Inside the sealed, dry box of a pool cleaner, a 430 g pump motor of 48 mm diameter stands upright in a plastic tower and has to be held up from below, 30,000 times a year. Measured from the motor's axis, its flat back has two M3 threads, 7 mm deep, at 15 mm to each side, and two plastic bosses 7.2 mm across end level with that back at 40 mm to each side on the same line, with blind holes 10 mm deep for 3.5 mm screws; wires pass 7 mm below. The plate carries the motor's weight and the jet's thrust, 10 N together, and up to 0.17 N m of torque, beside a motor that runs warm.

All four fixing points lie in one plane, so a flat strip does the job. I blank it from galvanised steel: the place is dry, and steel does not creep next to a warm motor as plastic would. One stroke of a compound die cuts the outline and all four holes.

It is 94 × 24 mm, which leaves metal round the outer holes, with 6 mm corners. At 2 mm thick it sags by about 0.03 mm under 10 N, so the motor stays up on its seat. At 1 mm it would sag eight times as much.

The thickness also suits the screws. An M3 × 8 goes 6 mm into the motor's 7 mm thread and does not bottom. The holes are symmetrical, so the plate fits either way round.

The model, in build123d:

```python
"""Pump plate."""

from functools import cache
from build123d import *

SIDES = (1, -1)  # left, right
CLEAR = {2.2: 2.5, 2.9: 3.2, 3: 3.4, 3.5: 3.9, 4.2: 4.6}
SADDLE_AT = 40
PUMP_PCD = 30
PUMP_PLATE, PLATE_CORNER = (94, 24, 2), 6  # the pump motor stands on it, and it hangs on two blind bosses of the cover


def spots(points):
    return [(side * x, y) for x, y in points for side in SIDES]


PUMP_HOLES, PUMP_BOSSES = spots([(PUMP_PCD / 2, 0)]), spots([(SADDLE_AT, 0)])  # from the pump's axis


@cache
def make_pump_plate():
    """z = 0 on its underside."""
    long, wide, thick = PUMP_PLATE
    with BuildPart() as plate:
        with BuildSketch():
            RectangleRounded(long, wide, PLATE_CORNER)
            for holes, screw in ((PUMP_HOLES, 3), (PUMP_BOSSES, 3.5)):
                with Locations(holes):
                    Circle(CLEAR[screw] / 2, mode=Mode.SUBTRACT)
        extrude(amount=thick)
    return plate.part


result = make_pump_plate()
```
